Left frame half of a walking toy's drive. Positions (aft, up) are from the crank axis, distances out from the middle plane, in mm.

- Crank journal: 5 across, 6.6 to 9.2 out.
- Gear shafts, 2 across and 18 long: (7.3, 4.2) and (16.8, 1.1). The second one's wheel ends 1.3 out and needs an end stop.
- Motor, 20.1 wide and 15.1 high: axis 9.6 up, from 24.3 to 49.3 aft.
- Neck pin, 3 by 20: (0.7, 22.7), 54 N on this side.
- Rear leg's acetal lever: turns about (44.9, 1), with a 3.5 bore from 12.9 to 18.8 out.
- Front leg's 2.8 guide pin: slides 2.2 each way along a line at 120° from aft, centred 8.3 from the crank. It reaches in to 9.6, its tip chamfered by 0.35, and bears 41 N.
- A rod swings between crank and rear lever, 10.5 to 12.7 out.
- The right half's 4 mm screw bosses end 7.6 out at (0, 9.6) and (54.5, 3.7).
- Five thin leads rise outside, about 52 aft.
- This wall holds two boards. Main board, 22.8 long and 1.2 thick: middle 37.3 aft, underside 17.6 up. Neck board's tongue, 6 wide and 1 thick: middle 0.7 aft, underside 13.2 up, reaching 9 out.
- Below: the belly's roof, 4.3 under the crank axis, with a 1.1 rib 8.7 aft that rises 1.2 from it; a speaker, 34.7 aft, standing 3.3 under the axis, its rim 20 across and 1 high, its basket 15.4 across and 2.5 high, its magnet 10 across and 4 high; a switch, 53.2 aft, whose top is 4.4 under it.
- Above: ribs of the toy's back hold the part down, one of them over the crank at 13.1 up, 11.4 to 12.5 out.
- 200,000 a year.

So many bearings and pivots in exact relation call for one moulding. PA6 is tough enough for the thin pivots, and runs well against acetal levers.

The wall is 1.4 mm thick and starts 7.6 mm out, where the right half's bosses end. The motor is wider than that, so the wall is notched round it. Ribs and bosses beside the rod stop 10.2 mm out, which leaves it 0.3 mm. A belt and frame of such ribs stiffen the wall along the motor.

The guide pin runs in a 2.9 mm slot in a raised block, with about 2.3 mm of wall on each side, less toward the far end. On the aft side the well of the screw at (0, 9.6) thins it to 1.1 mm at mid-stroke. Taken as a 3.8 mm beam held at both ends, that spot bends with 41 × 3.8/8 = 19.5 N mm, which makes 26 MPa over its 3.7 mm of height; moist PA6 yields at about 45 MPa. Less its chamfer, it bears on 2.75 mm of its length, so 41 N makes 41/(2.75 × 2.8) = 5.3 MPa.

The neck pin is pressed into a ribbed boss, 2.4 mm deep, of which the 0.35 mm lead-in bears nothing: 54/(2.05 × 3) = 8.8 MPa. The rear pivot is a 3.4 mm pin moulded on. A post inside ends 1.5 mm out and stops the wheel. Two outer ribs, 2 mm apart, guide the leads.

The part in CadQuery (millimetres):

```python
"""Left gearbox half. X runs aft, Y up and Z out from the middle plane; the crank axis stands at CRANK_AT, not at the origin."""

import math
import cadquery as cq

DRAFT = 0.6  # degrees, on ribs, bosses and bores
PLAY, PIVOT_PLAY = 0.2, 0.12  # in running fits of moulded pieces; in the pivots of gears and linkage
LEAD_IN = 0.35
SCREW_HOLE = 2.3
BOSS, WELL, WELL_TUBE = 4, 4.3, 6.4  # a screw's boss, the well that sinks its head
SPIGOT, RIB = 0.6, 1.1  # half of how far a screw's boss enters its mate here; a rib's thickness
CRANK_AT, REAR_HIP = (-22.7, 40.3), (22.2, 41.3)
THROW = 2.2
GUIDE_WAY, GUIDE_ARM, GUIDE_PIN = 120, 8.3, 2.8
GUIDE_BLOCK = (5.7, 3.8), (9.6, 3.8), (13.2, 1.6)  # along and across the guide; it bears a leg that is twisted with 0.34 N m
ROCKER_PIN = 3.4
ROD_WEB = 0.7
CRANK_PIN_END = 18.7
CRANK_HUB = 5
LINK = 1.5
ROD_OUT = 11.2
ARM_OUT = 12.9
MODULE = 0.5
WHEEL_TEETH, WHEEL_PINION, CLUTCH_TEETH, CLUTCH_PINION, CRANK_TEETH = 24, 15, 25, 10, 24
CLUTCH_WAY, WHEEL_WAY = 30, -18  # from each shaft to the next
PIN_PLAY, MESH_CLOSE = 0.1, 0.05  # on the steel pins; the last pair is set closer, since its load takes up the bearings' play
WORM_D = 5
GEAR_PIN, GEAR_PIN_L = 2, 18
WHEEL_FACE = 2.6
BOX_IN, BOX_WALL, BOX_FRONT, BOX_TOP = 7.6, 1.4, -30.8, 54.3
BOX_SCREWS = (-22.7, 49.9), (31.8, 44)
BOX_RIB_X, BOX_PAD_Z = -14, 53.4
BOX_ARCH, BOX_BELT_Z = (39.8, 40.8), 45.1  # over the speaker, right and left (where its wires pass); top of the belt along the motor
BOX_FRAME = 2  # width of the ribs along the top edge and the motor's nose
MOTOR_X = 1.6
MOTOR_D = 20.1
MOTOR_FLATS = 15.1
MOTOR_L = 25
MOTOR_BOSS = 6.1
NECK = (-22, 63)
NECK_PIN, NECK_PIN_L, NECK_PIN_PRESS = 3, 20, 0.08
NECK_BOARD = (18, 14.8, 1)
NECK_BOARD_Z = 53.5
TACT_W = 6
CHANNEL_X, CHANNEL_W = 27.9, 2  # up the left half, for the belly's leads
ROOF_Z = 36
SWITCH_AT = (30.5, -8.6, 31.4)
SWITCH_BODY = (8.6, 4.4, 4.5)
SPEAKER_X = 12
BOARD_AT = (14.6, 57.9)
BOARD = (22.8, 29.6, 1.2)
BOARD_JAW = 1.1


def polar(r, angle, about=(0, 0)):
    return about[0] + r * math.cos(math.radians(angle)), about[1] + r * math.sin(math.radians(angle))


CLUTCH_AT = polar(MODULE * (CRANK_TEETH + CLUTCH_PINION) / 2 - MESH_CLOSE, CLUTCH_WAY, CRANK_AT)
WORM_WHEEL_AT = polar(MODULE * (CLUTCH_TEETH + WHEEL_PINION) / 2, WHEEL_WAY, CLUTCH_AT)
MOTOR_Z = WORM_WHEEL_AT[1] + (MODULE * WHEEL_TEETH + WORM_D) / 2
MOTOR_END = MOTOR_X + MOTOR_L
CRADLE_Z = MOTOR_Z - MOTOR_FLATS / 2
BOX_OUT = BOX_IN + BOX_WALL
BOARD_TOP = BOARD_AT[1] + BOARD[2]
EAR_TOP = BOARD_TOP + BOARD_JAW


def pin(at, d, root, tip, draft=DRAFT, nose=0, mouth=0):
    """A round boss, peg or bore along Z. nose chamfers its tip; mouth flares its root, as a bore's lead-in."""
    way, r = math.copysign(1, tip - root), lambda z: d / 2 + abs(tip - z) * math.tan(math.radians(draft))
    foot = [(r(root) + mouth, root)] * bool(mouth) + [(r(root + way * mouth), root + way * mouth)]
    end = [(r(tip - way * nose), tip - way * nose)] + [(d / 2 - nose, tip)] * bool(nose)
    section = cq.Workplane("XZ", origin=(at[0], at[1], 0)).polyline([(0, root), *foot, *end, (0, tip)]).close()
    return section.revolve(360, (0, 0, 0), (0, 1, 0))


def prism(corners, root, tip, draft=DRAFT):
    """A list of corners along Z."""
    outline = cq.Wire.makePolygon([cq.Vector(x, y, 0) for x, y in corners], close=True)
    grown = outline.offset2D(abs(tip - root) * math.tan(math.radians(draft)), "intersection")[0]
    ends = [outline.moved(cq.Location((0, 0, tip))), grown.moved(cq.Location((0, 0, root)))]
    return cq.Workplane(obj=cq.Solid.makeLoft(ends, True))


def rib(x0, x1, y0, y1, root, tip, draft=DRAFT):
    """A wall or pocket from x0 to x1 and y0 to y1, along Z."""
    grow = 2 * abs(tip - root) * math.tan(math.radians(draft))
    return (
        cq.Workplane("XY", origin=((x0 + x1) / 2, (y0 + y1) / 2, tip))
        .rect(x1 - x0, y1 - y0)
        .workplane(offset=root - tip)
        .rect(x1 - x0 + grow, y1 - y0 + grow)
        .loft(ruled=True)
    )


def mirrored(half):
    """The corners of an outline that is symmetric about X, from those of its upper half."""
    return [*half, *((x, -y) for x, y in half[::-1])]


nx, nz = NECK
rear, cradle, foot = MOTOR_END + 0.1, CRADLE_Z - 1.2, SWITCH_AT[2] + SWITCH_BODY[2]
notch = MOTOR_Z - math.sqrt((MOTOR_D / 2) ** 2 - BOX_IN**2) - 0.1
(bx, bz), arch, jaw = BOX_SCREWS[1], BOX_ARCH[1], BOARD_AT[1] - BOARD_JAW
fore, aft = (BOARD_AT[0] + way * (BOARD[0] / 2 - BOARD_JAW) for way in (-1, 1))
side = [(BOX_FRONT, ROOF_Z), (3.2, ROOF_Z), (3.2, 38.3), (SPEAKER_X - 6.5, 38.3), (SPEAKER_X - 2.5, arch), (SPEAKER_X + 2.5, arch), (SPEAKER_X + 6.5, 38.3),
        (26, 38.3), (26, foot), (29.7, foot), (29.7, bz - 3.4), (bx + 2, bz - 3.4),
        (bx + 3.4, bz - 1.5), (bx + 3.4, bz + 1.5), (rear + 4.4, BOX_TOP), (rear + 2, EAR_TOP), (aft, EAR_TOP), (aft, jaw), (rear, jaw), (rear, notch), (MOTOR_X, notch),
        (MOTOR_X, jaw), (fore, jaw), (fore, EAR_TOP), (MOTOR_X, EAR_TOP), (MOTOR_X - 3.8, BOX_TOP),
        (nx + 9, BOX_TOP), (nx + 5.2, nz - 5), (nx + 4, nz + 2), (nx + 2, nz + 4), (nx - 2, nz + 4), (nx - 4, nz + 2), (nx - 5.2, nz - 6), (BOX_FRONT, BOX_TOP - 2.5)]
root, guide_top, rod_side = BOX_IN + 0.1, ROD_OUT + LINK, ROD_OUT - ROD_WEB - 0.3

half = (
    cq.Workplane("XY", origin=(0, 0, BOX_IN)).polyline(side).close().extrude(BOX_WALL)
    .union(rib(BOX_FRONT + 0.1, BOX_FRONT + 1.2, ROOF_Z + 0.1, BOX_TOP - 2.7, root, 0))
    .union(rib(nx + 9.6, MOTOR_X - 0.5, BOX_TOP - 1.1, BOX_TOP - 0.1, root, 0))  # keeps the wires off the worm
    .union(rib(MOTOR_X - 1.4, MOTOR_X - 0.1, MOTOR_Z - 5.2, BOX_TOP - 0.1, root, 0))
    .union(rib(MOTOR_X + 0.4, rear + 0.5, cradle + 0.1, CRADLE_Z - 0.1, root, 0))
    .union(rib(rear + 0.1, rear + BOX_WALL - 0.1, cradle, BOX_TOP - 0.1, root, 0))
    .cut(cq.Workplane("YZ", origin=(MOTOR_X - 2, MOTOR_Z, 0)).circle(MOTOR_BOSS / 2 + 0.05).extrude(MOTOR_L + 4))
    .cut(rib(rear - 0.5, rear + 2, MOTOR_Z - 1.4, MOTOR_Z + 1.4, 0, BOX_IN - 0.4))  # for the motor's terminal
)
for at in (CLUTCH_AT, WORM_WHEEL_AT):
    half = half.union(pin(at, 4.2, BOX_OUT, rod_side))  # these also guide the rod
half = (
    half
    .union(rib(-2.5, rear + 0.9, arch + 0.1, BOX_BELT_Z, BOX_OUT, rod_side))  # stiffens the waist between speaker and motor
    .union(rib(MOTOR_X - 0.1 - BOX_FRAME, MOTOR_X - 0.1, BOX_BELT_Z - 1, BOX_TOP - 0.1, BOX_OUT, rod_side))  # the frame leads the cheek's load into that belt
    .union(rib(nx + 3.8, MOTOR_X - 1, BOX_TOP - 0.1 - BOX_FRAME, BOX_TOP - 0.1, BOX_OUT, rod_side))
    .union(pin(REAR_HIP, ROCKER_PIN + 0.8, BOX_OUT, ARM_OUT - PLAY))
    .union(pin(REAR_HIP, ROCKER_PIN, ARM_OUT - PLAY, CRANK_PIN_END, nose=LEAD_IN))
    .cut(pin(REAR_HIP, 1.3, CRANK_PIN_END, rod_side + 0.5))
)

# the block for the front leg's guide pin; its slot is cut further down
block = prism(mirrored(GUIDE_BLOCK), BOX_OUT, guide_top)
half = half.union(block.rotate((0, 0, 0), (0, 0, 1), GUIDE_WAY).translate((*CRANK_AT, 0)))

# the neck pin's boss, and two gussets down the cheek
half = half.union(pin(NECK, NECK_PIN + 3.4, BOX_OUT, NECK_PIN_L / 2))
for way in (1, -1):
    gusset = prism([(way * x, z) for x, z in ((1.4, 0), (3.4, 0), (6.4, -12), (3.8, -12))], BOX_OUT, NECK_PIN_L / 2 - 0.05)
    half = half.union(gusset.translate((nx, nz, 0)))

# backs the slot's rear wall; the back's rib bears on its flat
sx, sz = BOX_SCREWS[0]
half = (
    half
    .union(pin((sx, sz), WELL_TUBE + 0.3, BOX_OUT, guide_top))
    .union(rib(sx - 2.2, sx + 2.2, sz + 1, BOX_PAD_Z - 0.04, BOX_OUT, guide_top))
    .cut(pin((sx, sz), WELL, guide_top, BOX_OUT))
)

slot_l, slot_w = 2 * THROW + 0.6 + GUIDE_PIN + PIVOT_PLAY, GUIDE_PIN + PIVOT_PLAY
flare = 2 * (guide_top - BOX_OUT) * math.tan(math.radians(DRAFT))
half = half.cut(
    cq.Workplane("XY", origin=(*polar(GUIDE_ARM, GUIDE_WAY, CRANK_AT), BOX_OUT))
    .slot2D(slot_l, slot_w, GUIDE_WAY)
    .workplane(offset=guide_top - BOX_OUT)
    .slot2D(slot_l + flare, slot_w + flare, GUIDE_WAY)
    .loft(ruled=True)
)

half = (
    half
    .union(pin(WORM_WHEEL_AT, 4.2, root, WHEEL_FACE / 2 + PLAY))
    .union(rib(CHANNEL_X - RIB, CHANNEL_X, arch - 0.9, BOX_TOP, BOX_OUT, guide_top))
    .union(rib(CHANNEL_X + CHANNEL_W, CHANNEL_X + CHANNEL_W + RIB, bz + 3, BOX_TOP - 0.3, BOX_OUT, guide_top))
    .cut(pin(CLUTCH_AT, GEAR_PIN + PIN_PLAY, BOX_IN, GEAR_PIN_L / 2 + 0.2, draft=0, mouth=LEAD_IN))
    .cut(pin(WORM_WHEEL_AT, GEAR_PIN + 0.05, WHEEL_FACE / 2 + PLAY, GEAR_PIN_L / 2 + 0.2, mouth=LEAD_IN))
)
for at in BOX_SCREWS:
    half = (
        half
        .union(pin(at, BOSS + 2.2, root, BOX_IN - 2 * SPIGOT))
        .cut(pin(at, BOSS + 0.1, BOX_IN - 2 * SPIGOT, BOX_IN, mouth=LEAD_IN))
        .cut(pin(at, SCREW_HOLE, BOX_IN, BOX_OUT))
    )
half = (
    half
    .cut(pin(CRANK_AT, CRANK_HUB + PIVOT_PLAY, BOX_IN, BOX_OUT, draft=0))
    .cut(pin(NECK, NECK_PIN - NECK_PIN_PRESS, NECK_PIN_L / 2, BOX_IN, draft=0, mouth=LEAD_IN))
    .cut(cq.Workplane("XY", origin=(BOX_RIB_X, ROOF_Z, BOX_IN)).rect(RIB + 0.2, 2.8).extrude(BOX_WALL))
)
for (x, z), long, thick in (((nx, NECK_BOARD_Z), TACT_W, NECK_BOARD[2]), (BOARD_AT, BOARD[0], BOARD[2])):  # the boards' slots, with a lead-in
    slot = x - long / 2 - 0.05, x + long / 2 + 0.05, z - 0.05, z + thick + 0.05
    half = half.cut(rib(*slot, BOX_IN, BOX_OUT, draft=0)).cut(rib(*slot, BOX_IN, BOX_IN + LEAD_IN, draft=35))

result = half
```
